A toy robot wears a coloured ear on each side of its head, where front and rear shell meet and leave a round hole 29.2 mm across, half in each. The shells' wall is 1.4 mm thick there, and both its faces fall away from the seam by 1° in either direction; with the wall's outside at the seam as zero, the ear also has to seat a separate round centre cap from outside, 21.6 mm across, whose rim rests at 4.9 mm and whose middle peg, 5.9 mm thick, reaches in to 3.4 mm. Children pull at the ears, a raised hand stops against them, the colour changes each season, and 400,000 are needed a year.

The seam runs through the middle of the hole, so the shells can trap the ear as they close, and I need no screw or glue. A groove round the neck takes the edge of both shells. The neck is 29 mm across, and the inner flange 31.2 mm, which leaves 1 mm behind the wall all round.

The groove is about 1.95 mm wide for a 1.4 mm wall. That looks loose, but the wall's draft carries its inner face 0.27 mm further in at the flange's edge, away from the seam.

Outside, the ring swells to 35.6 mm and covers the hole's edge. Its middle is a floor 1.3 mm thick at the cap's height, with a 6 mm hole for the peg and a recess 21.8 mm across, so the cap centres itself.

It is moulded in ABS, coloured in the granulate. The groove is an undercut, so the mould needs two slides.

The model, in CadQuery:

```python
"""Ear ring. Its groove takes the edge of both shells."""

import cadquery as cq

THIN = 1.4
EAR_R = 17.8
EAR_HOLE = 14.6

neck, back = EAR_HOLE - 0.1, -THIN - 0.5
ring = (
    cq.Workplane("XZ")
    .moveTo(EAR_R, 0.7)
    .lineTo(EAR_R, 0.1)
    .lineTo(neck, 0.05)
    .lineTo(neck, back)
    .lineTo(neck + 1.1, back - 0.05)
    .lineTo(neck + 1.1, back - 1.1)
    .lineTo(neck - 1.3, back - 1.1)
    .lineTo(neck - 1.4, 1.6)
    .lineTo(10, 3.6)
    .lineTo(3, 3.6)
    .lineTo(3, 4.9)
    .lineTo(10.9, 4.9)
    .lineTo(11, 5.7)
    .threePointArc((14.7, 3.5), (EAR_R, 0.7))
    .close()
    .revolve(360, (0, 0), (0, 1))
)

result = ring
```
